A vacuum squeegee has two blades on a curved beam. This one is the front blade: it must let dirty water in from the front, yet keep the air moving fast along the floor.

Datum: the centre of the beam's curve, and the blade's free lower edge as z = 0.
- It lies on the beam's front face, radius 620 mm, which spans 30.3 degrees to each side and z 22 to 61.
- A strap of the same span clamps it from the front, z 22 to 56.
- Eight 4 mm screws pass through at ±4, ±12, ±21 and ±27.5 degrees, z = 39.
- Support wheels hold the beam so that the blade is pressed 4 mm into the floor.
- The suction opening behind it has a 25 mm bore.
- The rear blade stands 36 mm behind it. At each end a wall of the beam closes the space between them, down to z = 10.

It drags over tiles and joints in dirty water and detergent. It is a wear part, fitted by hand; 2,000 a year for new machines.

The blade must bend by 4 mm and slide for hours, so it is natural rubber, 3 mm thick. It is die-cut flat from sheet, about 654 mm long and 56 mm high. The beam and the strap bend it to the curve, so no moulding tool is needed.

The lower 22 mm hang free and bend; the rest is clamped. The screw holes are 5.5 mm for 4 mm screws, so a hand-fitted strip that has stretched a little still goes on.

Seven notches, 8 mm wide and 10 mm high, let the water in. They stand every 8 degrees, so no stretch of the bow is far from an inlet. Their full area is 560 mm², against 491 mm² in the suction bore. With the blade pressed down by 4 mm about 340 mm² remain. Under the beam's two end walls another 430 mm² or so are open, 36 mm wide and 6 mm high each, so more air can enter there than through the notches. In all about 770 mm² feed the bore, and the air at these inlets has only about 0.64 of its speed in the bore. Its speed at the floor, where it has to lift the water, is to be tested. If it is too low, the gaps at the ends are the first to narrow.

The part in CadQuery (millimetres):

```python
"""Front blade. The centre of the beam's curve lies at x = 0, y = 355, and y points to the front; the free lower edge is z = 0."""

import math

import cadquery as cq

CLEAR = {3: 3.4, 4: 4.5, 5: 5.5, 6: 6.6, 8: 9, 10: 11}  # clearance holes, ISO 273 medium

BOW_Y = 355
BOW_R = 656
BEAM_W = 36
BEAM_ANGLE = 30.3
BLADE_HIGH = 56
STUD_ANGLES, STUD_Z = (-27.5, -21, -12, -4, 4, 12, 21, 27.5), 39


def on_bow(angle, r, z):
    """A workplane on the squeegee's bow, with its z axis outward."""
    s, c = math.sin(math.radians(angle)), math.cos(math.radians(angle))
    return cq.Workplane(cq.Plane(origin=(r * s, BOW_Y - r * c, z), xDir=(c, s, 0), normal=(s, -c, 0)))


def bow(r0, r1, z0, z1, angle):
    """A stretch of the squeegee's bow between two radii."""
    s, c = math.sin(math.radians(angle)), math.cos(math.radians(angle))
    return (
        cq.Workplane("XY", origin=(0, BOW_Y, z0))
        .moveTo(-r0 * s, -r0 * c)
        .threePointArc((0, -r0), (r0 * s, -r0 * c))
        .lineTo(r1 * s, -r1 * c)
        .threePointArc((0, -r1), (-r1 * s, -r1 * c))
        .close()
        .extrude(z1 - z0)
    )


FRONT_BLADE = dict(r=BOW_R - BEAM_W - 3, t=3, z0=0, z1=BLADE_HIGH, angle=BEAM_ANGLE, hole=CLEAR[5])
NOTCH_ANGLES, NOTCH_SIZE = range(-24, 25, 8), (8, 10)  # the front blade lets water in through these


def bowed_strip(r, t, z0, z1, angle, hole, notches=()):
    strip = bow(r, r + t, z0, z1, angle)
    for a in STUD_ANGLES:
        strip = strip.cut(on_bow(a, r + t + 1, STUD_Z).circle(hole / 2).extrude(-(t + 2)))
    for a in notches:
        strip = strip.cut(on_bow(a, r, 0).box(NOTCH_SIZE[0], 2 * NOTCH_SIZE[1], 3 * t))
    return strip


result = bowed_strip(**FRONT_BLADE, notches=NOTCH_ANGLES)
```
